An elbow shaft on a palletizing robot carries a row of taper bearings, and something at its end must clamp them and keep dust out. 200 a year.

Datum z = 0: the back of the last bearing's inner ring, flat from 62 to 78 mm diameter, bore 60. The shaft's end lies 5 mm below, with three M8 threads, 20 deep, on a 32 mm circle. The hub round the bearing has a 95 mm bore, and its face stands at z 13.5. In that bore a lip seal for a 70 mm shaft sits from z 2.5 to 12.5. The hub swings against the shaft by up to 120°; the clamping piece stays with the shaft.

The screws together press with about 45 kN. Sack dust settles on everything, and the seal should not have to face it alone.

One turned piece can do three jobs here: clamp, give the seal a surface, and shield it. C45 bar is hard enough for a lip that only swings slowly.

A neck of 69.96 mm runs up through the seal and presses on the inner ring. With its edge chamfered it bears from 62 to 68 mm, so 45 kN makes 73 MPa.

Below it a 3 mm pilot centres the cap in the ring's 60 mm bore. It stops 2 mm short of the shaft's end, so the force goes through the rings and never into the shaft's face.

Above the seal a 110 × 6 disc covers the 95 mm bore. It stands 2 mm off the hub, a narrow gap that keeps most dust away and doesn't rub. A 56 mm boss, 6 mm high, tops it.

The screw heads sink in 14 mm counterbores to z 10. An M8 × 30 then has 15 mm in the shaft.

The model, in FreeCAD:

```python
"""Elbow cap."""

import math
import FreeCAD as App
import Part
from FreeCAD import Vector

LEAD = 1
EDGE = 0.5
CLEAR = {3: 3.4, 4: 4.5, 6: 6.6, 8: 9, 10: 11, 12: 13.5, 16: 17.5}
SLIDE = 0.04


def step(point, length, angle):
    """The place at that distance and angle from a point."""
    return point[0] + length * math.cos(math.radians(angle)), point[1] + length * math.sin(math.radians(angle))


def circle_of(radius, angles, centre=(0, 0)):
    return [step(centre, radius, a) for a in angles]


def evenly(count, first=0):
    return [first + 360 * k / count for k in range(count)]


ELBOW_CIRCLIP_T = 3
ELBOW_BEARING = dict(name="taper roller bearing 32012, 60 x 95 x 23", bore=60, width=23, land=70)
ELBOW_HUB = (102, 178)
CAP_SCREWS = circle_of(16, evenly(3, 30))
CAP_PILOT = 3
CAP_GAP = 2
ELBOW_CAP_D, ELBOW_CAP_T, ELBOW_CAP_BOSS, ELBOW_CAP_GRIP = 110, 6, (56, 6), 10


def turned(*profile):
    """A body of revolution about z from corners (radius, z)."""
    points = [Vector(r, 0, z) for r, z in profile]
    face = Part.Face(Part.makePolygon(points + points[:1]))
    return face.revolve(Vector(0, 0, 0), Vector(0, 0, 1), 360)


PLATE_HUB_INSET = (ELBOW_HUB[1] - ELBOW_HUB[0] - ELBOW_CIRCLIP_T) / 2 - ELBOW_BEARING["width"]
ELBOW_CAP_DISC = PLATE_HUB_INSET + CAP_GAP
CAP_SCREW_SEAT = 14
grip = ELBOW_CAP_GRIP

pilot_r = ELBOW_BEARING["bore"] / 2 - SLIDE
land_r = (ELBOW_BEARING["land"] - SLIDE) / 2
disc_r = ELBOW_CAP_D / 2
boss_r = ELBOW_CAP_BOSS[0] / 2
disc_top = ELBOW_CAP_DISC + ELBOW_CAP_T
top = disc_top + ELBOW_CAP_BOSS[1]

# each of the outer corners is chamfered
cap = turned(
    (0, -CAP_PILOT),
    (pilot_r - LEAD, -CAP_PILOT),
    (pilot_r, -CAP_PILOT + LEAD),
    (pilot_r, 0),
    (land_r - LEAD, 0),
    (land_r, LEAD),
    (land_r, ELBOW_CAP_DISC),
    (disc_r - LEAD, ELBOW_CAP_DISC),
    (disc_r, ELBOW_CAP_DISC + LEAD),
    (disc_r, disc_top - LEAD),
    (disc_r - LEAD, disc_top),
    (boss_r, disc_top),
    (boss_r, top - LEAD),
    (boss_r - LEAD, top),
    (0, top),
)

for x, y in CAP_SCREWS:
    cap = cap.cut(Part.makeCylinder(CLEAR[8] / 2, top + CAP_PILOT, Vector(x, y, -CAP_PILOT)))
    # screw seat with a lead-in chamfer
    cap = cap.cut(Part.makeCylinder(CAP_SCREW_SEAT / 2, top - grip, Vector(x, y, grip)))
    cap = cap.cut(Part.makeCone(CAP_SCREW_SEAT / 2, CAP_SCREW_SEAT / 2 + EDGE, EDGE, Vector(x, y, top - EDGE)))

result = cap
Part.show(result)
```
